Design the pod that joins a drone motor, its controller and its lamp to the end of an arm. Datum: the vertical shaft axis where it crosses the arm's axis, x outward.

- Arm: carbon tube, 40 mm outside, ending at x = -42. The pod must sit upright on it and stay on even if its grip slackens.
- Motor, above: four M4 on a 50 mm circle, 20 mm pilot, three 5.5 mm leads coming down beside it, 22 mm outward of the shaft. Its bell, 104 mm across, turns from 12 mm above its seat.
- Controller, closing the pod from below: 84 mm flange, four M3 screws on a 72 mm circle. Its body is 56 mm across, and its lead entry stands 34 mm above the flange.
- Supply leads arrive through the tube.
- Lamp facing outward: M12 stem, 10 mm long.

Full thrust is 206 N upward with 11.6 N m about the shaft. Spray and downwash. 240 a year.

At 240 a year a casting tool would pay back slowly, so I mill the pod from 6061-T6.

The body is 84 mm across, to match the controller, and 46 mm high. Its 78 mm room is 42 mm deep, which leaves 8 mm over the lead entry for the 5.5 mm leads. A 4 mm deck on top carries the motor, with a 20 mm pilot hole and an 18 mm hole for its leads. Four bosses take the controller's screws.

The tube sits in a 40.15 mm bore, 50 mm long. At the tube's end thrust bends the pod with 206 × 0.042 = 8.7 N m. Two M4 screws through a lug pinch the bore across a 2 mm slit, whose curved end is that of an 80 mm saw. The saw's centre runs at z = 56, and a 22 mm arbor with 34 mm collars needs 17 mm below that. A lug up to z = 46 would leave only 10 mm, so its top is at z = 36, which gives 20 mm and still leaves 6 mm above the screws' axes. Behind the bore a 34 mm throat lets the supply leads in.

A pinch alone could turn or creep, so a 4 mm blind rivet enters from below through a jig-drilled hole. It sets the pod upright and keeps it on.

The part in OpenSCAD (millimetres):

```openscad
// Motor mount.

$fn = 180;
eps = 0.01;

CLEAR = 4.5;  // M4 clearance holes
POD_RIVET = 4;
TUBE_D = 40;
POD_D = 84;
POD_H = 46;
POD_ROOM = 78;
POD_DECK = 4;
POD_BLEND = 8.5;
CLAMP_FROM = -92;
CLAMP_TO = -42;
CLAMP_THROAT = 34;
CLAMP_BORE = TUBE_D + 0.15;
CLAMP_R = POD_H / 2 - 0.2;
LUG_TO = -58;
LUG_W = 22;
LUG_TOP = 36;  // the saw's collars pass over the lug
PINCH_X = [-84, -67];
PINCH_Z = 30;
SLIT_W = 2;
SLIT_SAW = 80;
SLIT_END = [-66, 56];
POD_RIVET_X = -72;
ESC_CIRCLE = 72;
ESC_BOSS = 10;
ESC_BLEND = 6.5;
ESC_TAP = 8;
MOTOR_CIRCLE = 50;
MOTOR_PILOT = 20;
PHASE_X = 22;
PHASE_HOLE = 18;
LAMP_THREAD = 12;
LAMP_SEAT = 41;

top = POD_H / 2;

function bolt_circle(d) =
    [for (x = [-1, 1], y = [-1, 1]) [x, y] * d / sqrt(2) / 2];

// Cylinders along an axis; spots give the other two coordinates.
module hole(d, start, end, spots = [[0, 0]], axis = "z") {
    for (s = spots)
        if (axis == "x")
            translate([start, s[0], s[1]]) rotate([0, 90, 0]) cylinder(d = d, h = end - start);
        else if (axis == "y")
            translate([s[0], start, s[1]]) rotate([-90, 0, 0]) cylinder(d = d, h = end - start);
        else
            translate([s[0], s[1], start]) cylinder(d = d, h = end - start);
}

module fillet_inner(r) {
    offset(r = -r) offset(delta = r) children();
}

module fillet_outer(r) {
    offset(r = r) offset(delta = -r) children();
}

module pod_plan() {
    difference() {
        fillet_inner(POD_BLEND) {
            circle(d = POD_D);
            translate([CLAMP_FROM, -POD_H / 2]) square([-CLAMP_FROM, POD_H]);
        }
        translate([LAMP_SEAT, -POD_D / 2]) square(POD_D);
    }
}

module pod_room() {
    fillet_outer(ESC_BLEND)
        difference() {
            circle(d = POD_ROOM);
            for (p = bolt_circle(ESC_CIRCLE))
                translate(p) circle(d = ESC_BOSS);
        }
}

module clamp_section() {
    fillet_inner(POD_BLEND) {
        circle(r = CLAMP_R);
        translate([-LUG_W / 2, 0]) square([LUG_W, LUG_TOP + 1]);
    }
}

module body() {
    difference() {
        translate([0, 0, -top]) linear_extrude(POD_H) pod_plan();
        translate([CLAMP_FROM - eps, 0, 0])
            rotate([90, 0, 90])
                linear_extrude(CLAMP_TO - CLAMP_FROM - 1 + eps)
                    difference() {
                        square(2 * POD_D, center = true);
                        clamp_section();
                    }
    }
    // pinch lug, rooted in the clamp
    translate([CLAMP_FROM, -LUG_W / 2, 0])
        cube([LUG_TO - CLAMP_FROM, LUG_W, LUG_TOP]);
}

difference() {
    body();

    // for the speed controller
    translate([0, 0, -top - eps])
        linear_extrude(POD_H - POD_DECK + eps) pod_room();

    // tube bore, with a chamfered mouth
    hole(CLAMP_BORE, CLAMP_FROM - eps, CLAMP_TO, axis = "x");
    translate([CLAMP_FROM - eps, 0, 0])
        rotate([0, 90, 0])
            cylinder(h = 0.5 + eps, r1 = CLAMP_BORE / 2 + 0.5 + eps, r2 = CLAMP_BORE / 2);
    hole(CLAMP_THROAT, CLAMP_TO - eps, -MOTOR_CIRCLE / 2, axis = "x");

    // sawn slit
    rotate([90, 0, 0])
        linear_extrude(SLIT_W, center = true)
            hull()
                for (x = [SLIT_END[0] - SLIT_SAW, SLIT_END[0]])
                    translate([x, SLIT_END[1]]) circle(d = SLIT_SAW);

    hole(CLEAR, 0, LUG_W, [for (x = PINCH_X) [x, PINCH_Z]], "y");
    hole(4, -LUG_W, 0, [for (x = PINCH_X) [x, PINCH_Z]], "y");
    hole(MOTOR_PILOT, 0, top + eps);
    hole(PHASE_HOLE, 0, top + eps, [[PHASE_X, 0]]);
    hole(CLEAR, 0, top + eps, bolt_circle(MOTOR_CIRCLE));
    hole(3, -top - eps, ESC_TAP - top, bolt_circle(ESC_CIRCLE));
    hole(2.5, -top - eps, ESC_TAP + 2 - top, bolt_circle(ESC_CIRCLE));
    hole(LAMP_THREAD, 0, POD_D, axis = "x");
    hole(POD_RIVET + 0.1, -top - eps, 0, [[POD_RIVET_X, 0]]);
}
```
